We need a seal for each end of a power clamp's arm shaft. It keeps grease in the needle bearing and weld spatter out. Measure from the bearing's outer face, outward along the shaft.

- The bearing's face stands still. It is a flat steel ring from 31 to 35.4 mm diameter, 0.3 mm deep in a 37 mm housing bore.
- The journal is 29.99 mm in diameter up to 2.55 mm out, then falls away in a 1 mm chamfer at 45°.
- The arm's leg starts at 3.6 mm and turns with the journal.

The shaft swings up to 135° in about 1 s, for 3 million cycles, with no service. There is no pressure to hold. The seal is pushed on over the shaft's end before the arm is fitted. We need 8,000 a year.

The housing bore runs only 0.3 mm past the bearing, too little to press a seal into. So the seal sits on the journal, turns with it, and wipes the bearing's face with a skirt.

It is press-moulded in nitrile rubber, which stands the grease. The bore is 29.4 mm, a stretch of 2% on the journal, enough to carry it round. The hub starts 1.05 mm out, clear of the bearing's inner edge, and ends at 3.45 mm, which leaves 0.15 mm to the arm.

The skirt flares to a lip from 32.8 to 34.2 mm diameter as moulded. The stretch on the journal adds about 0.5 mm, which makes it 33.3 to 34.7 mm, inside the flat part of the face and 0.35 mm a side short of its edge. A lip moulded 1 mm larger would run from 34.3 to 35.7 mm on the journal, its outer edge 0.15 mm past the flat part, and bending would spread it further. The hub's outside is 32.4 mm, which leaves the hub a wall of 1.5 mm. With a hub of 33.4 mm, the skirt's inside would flare by only 0.1 mm a side instead of 0.6 mm, and the skirt would be squashed on the face rather than bend. The skirt is moulded 0.3 mm too long, so it bends and stays pressed on as it wears. Bending spreads this lip too: the skirt's inside, 1.48 mm along the slant, is pressed from 1.35 to 1.05 mm high, and so reaches about 1.04 mm out instead of 0.6 mm. These 0.4 mm a side use up the 0.35 mm at the outer edge. But a skirt bent outward bears on its inner edge, which comes to about 34.2 mm, still on the flat part. Inside and outside both widen toward the lip, so the mould opens straight along the axis.

CAD program (build123d, mm):

```python
"""Shaft seal. Turns with the journal, between bearing and arm. Its skirt wipes the bearing's face, and keeps the grease in and the spatter out."""

from build123d import *

JOURNAL_D = 30
JOURNAL_END = 28.95
BEARING_W = 12
BEARING_Y = 13.4
SEAL_GRIP, SEAL_PRESS, SEAL_HUB, SEAL_LIP = 0.3, 0.3, (32.4, 2.4), (32.8, 34.2)  # the journal stretches the lip by 0.5; the face is flat up to 35.4


def outline(plane, corners):
    """A polygon on a plane; a third number rounds that corner."""
    with BuildSketch(plane) as shape:
        Polygon(*[c[:2] for c in corners], align=None)
        for u, v, *radius in corners:
            if radius:
                fillet(shape.vertices().sort_by_distance((u, v, 0))[0], radius[0])
    return shape.sketch


def turned(profile):
    """A body of revolution about z from its (radius, z) corners."""
    with BuildPart() as body:
        revolve(outline(Plane.XZ, profile), Axis.Z)
    return body.part


bore, hub, back = JOURNAL_D / 2 - SEAL_GRIP, SEAL_HUB[0] / 2, JOURNAL_END - 0.1 - BEARING_Y - BEARING_W
lip = [(d / 2, -SEAL_PRESS) for d in SEAL_LIP]

result = turned([(bore, back - SEAL_HUB[1]), (hub - 0.4, back - SEAL_HUB[1]), *lip, (hub, back), (bore, back)])
```
